A drone's landing leg has to be joined to the underside of its hub plate. The datum is the point where the leg's axis meets that underside.

The plate is 2 mm thick aluminium, can be drilled to suit, and is open from above. The leg is a 16 mm tube leaning outward 18.5 degrees from vertical, with a 3.4 mm cross hole 18 mm from its top end, parallel to the skid. Legs must be replaceable. After your part is fitted, a cover slides straight up past it; its opening is 36 mm round, centred 7.3 mm outward of the datum. The cover stops with its inner face 12.8 mm below the plate's underside.

A hard landing on one side brings about 250 N along the leg and up to 40 N m of bending in the plane of the lean. The number needed is 160 a year.

I turn the part from 6061 bar with its axis along the leg, then mill the top at 18.5 degrees so that it lies flat on the plate.

The head is 26 mm thick for 16 mm, which gives room for three M4 threads from above on a 14 mm circle. The threads run vertically while the body leans away, so I shift the circle 1.7 mm outward; that keeps the metal round them even over their 9.5 mm depth.

Below the head the body narrows to 20 mm and ends 44 mm down the leg's axis, inside what the cover's opening can pass. The bore is 16.1 mm and 28 mm deep, and the leg bottoms in it. Just below the head 40 N m gives 40,000 / 455 = 88 MPa.

One M3 bolt through a 3.4 mm hole holds the leg and lets it be changed. The hole lies across the lean, where bending stress is lowest.

The part in FreeCAD (millimetres):

```python
"""Leg socket. z runs up the leg; the slanted top lies on the hub plate's underside."""

import FreeCAD as App
import Part
from FreeCAD import Vector
from math import cos, radians, sin

CLEAR = {3: 3.4, 4: 4.5, 5: 5.5}
PITCH = {3: 0.5, 4: 0.7, 5: 0.8}
LEAD_IN = 0.5
LEG_D = 16
SPLAY = 18.5
LEG_BOLT_END = 18
SOCKET_HEAD_D, SOCKET_HEAD_L, SOCKET_D, SOCKET_L, SOCKET_PCD, SOCKET_SHIFT, SOCKET_TAP = 26, 16, 20, 44, 14, 1.7, 9.5
DOWN = Vector(0, 0, -1)


def polar(r, angle):
    return r * cos(radians(angle)), r * sin(radians(angle))


def ring_of(r, angles):
    return [polar(r, a) for a in angles]


def half_section(points):
    """The face of a round piece from its (radius, height) corners."""
    corners = [Vector(r, 0, z) for r, z in points]
    return Part.Face(Part.makePolygon(corners + corners[:1]))


SOCKET_SCREWS = [(x, y + SOCKET_SHIFT) for x, y in ring_of(SOCKET_PCD / 2, (30, 150, 270))]
SOCKET_OUTSIDE = [(SOCKET_D / 2 - LEAD_IN, -SOCKET_L), (SOCKET_D / 2, LEAD_IN - SOCKET_L), (SOCKET_D / 2, -SOCKET_HEAD_L - (SOCKET_HEAD_D - SOCKET_D) / 2),
                  (SOCKET_HEAD_D / 2, -SOCKET_HEAD_L), (SOCKET_HEAD_D / 2, 5)]
SOCKET_INSIDE = [(LEG_D / 2 + 0.05 + LEAD_IN, -SOCKET_L), (LEG_D / 2 + 0.05, LEAD_IN - SOCKET_L), (LEG_D / 2 + 0.05, -SOCKET_HEAD_L)]
SOCKET_BOLT_Z = -SOCKET_HEAD_L - LEG_BOLT_END

section = half_section([*SOCKET_OUTSIDE, (0, SOCKET_OUTSIDE[-1][1]), (0, -SOCKET_HEAD_L), *SOCKET_INSIDE[::-1]])
top = App.Placement(Vector(0, 0, 0), App.Rotation(Vector(1, 0, 0), -SPLAY)).toMatrix()

socket = section.revolve(Vector(0, 0, 0), Vector(0, 0, 1), 360)
above = Part.makeBox(2 * SOCKET_HEAD_D, 2 * SOCKET_HEAD_D, SOCKET_HEAD_D, Vector(-SOCKET_HEAD_D, -SOCKET_HEAD_D, 0))
socket = socket.cut(above.transformed(top))
for x, y in SOCKET_SCREWS:
    thread = Part.makeCylinder(4 / 2, SOCKET_TAP, Vector(x, y, 0), DOWN)
    core = Part.makeCylinder((4 - PITCH[4]) / 2, SOCKET_TAP + 1.5, Vector(x, y, 0), DOWN)
    socket = socket.cut(thread.transformed(top)).cut(core.transformed(top))
bolt = Part.makeCylinder(CLEAR[3] / 2, 2 * SOCKET_D, Vector(-SOCKET_D, 0, SOCKET_BOLT_Z), Vector(1, 0, 0))
socket = socket.cut(bolt)

result = socket
Part.show(result)
```
